- Joins one heavy battery lead to the like poles of two outlets on a drone's power board.
- It lies against the board's underside, with 15 mm free below.
- Datum: midway between its two outlet contacts. These stand at (0, 32) and (0, -32), in 4.5 mm board holes.
- The lead comes through a 5.5 mm board hole at (12, 0).
- The opposite pole is close by: its contacts are at (0, 21) and (0, -43), its lead at (-12, -11). Up to 50.4 V lies between them. Leave half of the space between the poles' contacts to that side, and keep at least 1.5 mm between conductors.
- Current to each outlet: 28 A in hover, 127 A in short peaks.
- The board is varnished afterwards.
- 400 a year.

The bar must carry 127 A to each side without heating the board, and leave room for the other pole. It is cut by laser from 2 mm copper and tinned, so that it solders well.

The shape is a flat C. Its 11 mm back runs past the lead's hole, and two 9 mm arms reach in to the contacts. Contacts of opposite poles are 11 mm apart, so arms 9 mm wide leave 2 mm between the conductors. Wider arms would eat into that gap.

Current splits at the lead, so each half carries one outlet. Through an arm's 18 mm², the narrowest part, 127 A is 7 A/mm². Some 44 mm of copper has about 0.04 mΩ, which makes 0.6 W at the peak. The holes repeat the board's, 4.5 mm and 5.5 mm, so contacts and lead pass through both and are soldered together.

CAD program (CadQuery, mm):

```python
"""Bus bar."""

import cadquery as cq

OUTLET_Y = 32
OUTLET_HOLE = 4.5
BAR_T, BAR_W, BAR_ARM, BAR_OUT = 2, 11, 9, 12  # under the board, a copper bar joins each heavy lead to the like poles of two outlets
LEAD_HOLE = 5.5

BAR_PINS = [(0, j * OUTLET_Y) for j in (-1, 1)]


def bar_blank():
    plate = (
        cq.Workplane("XY", origin=(-BAR_ARM / 2, 0, 0))
        .box(BAR_OUT + (BAR_W + BAR_ARM) / 2, 2 * OUTLET_Y + BAR_ARM, BAR_T, centered=(False, True, False))
        .edges("|Z")
        .fillet(BAR_ARM / 3)
    )
    notch = (
        cq.Workplane("XY", origin=(-BAR_W / 2, 0, 0))
        .box(2 * BAR_OUT, 2 * OUTLET_Y - BAR_ARM, BAR_T, centered=(True, True, False))
        .edges("|Z")
        .fillet(BAR_T)
    )
    return plate.cut(notch)


# the notch's right side lies at BAR_OUT - BAR_W / 2
bar = (
    bar_blank()
    .faces(">Z")
    .workplane(origin=(0, 0, 0))
    .pushPoints(BAR_PINS)
    .hole(OUTLET_HOLE)
    .faces(">Z")
    .workplane(origin=(0, 0, 0))
    .pushPoints([(BAR_OUT, 0)])
    .hole(LEAD_HOLE)
)

result = bar
```
